A wheeled standing frame for patients has one floor-level member on each side. It ties together the column, a front wheel and a rear leg. Positions run forward from the column's middle.

- Underside 105 mm above the floor.
- Column feet, each 25 mm long and 50 mm wide, are welded on top at -102.5 and +102.5 mm. A brace of the same section stands at 235 mm.
- Two wheel plates, 60 mm long and with outer faces 44 mm apart, are welded below at 343 mm.
- A 45 × 20 mm tube enters from the front as far as 320 mm. Two M8 cross bolts hold it at 342 and 362 mm.
- A 45 × 20 mm leg enters from behind as far as -20 mm. Two M5 screws from above hold it at -128 mm, 11 mm either side of the middle.
- The leg's castor pushes up with 800 N at -440 mm.
- Indoor use, wiped with disinfectant; 400 a year.

Both neighbours are 45 × 20 mm tubes that enter from the ends, so the rail is itself a tube. A 50 × 25 × 2 mm section leaves 46 × 21 mm inside, which gives 0.5 mm of room all round. A weld seam's bead inside could fill that room, so the rail is cut from precision tube without one. Its width also matches the column's feet, so the weld runs along flush sides.

If the inserted leg gives no help, the highest stress is at the leg's screw holes: 800 N × 312 mm = 250 N m. Over about 1,890 mm³ that is 132 MPa, so S235 is enough.

The rail runs from -140 to 378 mm, 518 mm in all. That carries it past the wheel plates in front and gives the rear leg a 120 mm grip.

It is sawn square and drilled: two 8.5 mm holes straight across for the M8 bolts, and two 5.5 mm holes in the top wall only. Powder coating follows once the side frame is welded.

The part in FreeCAD (millimetres):

```python
"""Base rail. x runs forward from the column's middle; z = 0 is the tube's mid-height, 117.5 above the floor."""

import FreeCAD as App
import Part
from FreeCAD import Vector

BOTH = (-1, 1)
Y = Vector(0, 1, 0)
Z = Vector(0, 0, 1)
CLEAR = {3: 3.4, 4: 4.5, 5: 5.5, 6: 6.6, 8: 9, 10: 11}
FRAME_TUBE = (50, 25, 2, 3)
TUBE_W, TUBE_H, TUBE_WALL = FRAME_TUBE[:3]
BASE_REAR, BASE_FRONT = -140, 378
BOW_BOLTS = (342, 362)
LEG_SCREWS = [(-128, e * 11) for e in BOTH]


def rounded_bar(w, h, r):
    """A bar along the rail's length, its four long edges rounded."""
    bar = Part.makeBox(BASE_FRONT - BASE_REAR, w, h, Vector(BASE_REAR, -w / 2, -h / 2))
    long_edges = [e for e in bar.Edges if e.BoundBox.XLength > 1]
    return bar.makeFillet(r, long_edges)


def tube(section):
    """A rectangular tube along x, its width along y."""
    w, h, wall, r = section
    return rounded_bar(w, h, r).cut(rounded_bar(w - 2 * wall, h - 2 * wall, r - wall))


def holes(part, d, mouths, along, depth):
    """Cuts round holes into the part."""
    for mouth in mouths:
        part = part.cut(Part.makeCylinder(d / 2, depth, Vector(*mouth), along))
    return part


def make_base_rail():
    rail = tube(FRAME_TUBE)
    rail = holes(rail, 8.5, [(x, -TUBE_W / 2, 0) for x in BOW_BOLTS], Y, TUBE_W)
    rail = holes(rail, CLEAR[5], [(x, y, TUBE_H / 2) for x, y in LEG_SCREWS], -Z, TUBE_WALL)
    return rail


result = make_base_rail()
Part.show(result)
```
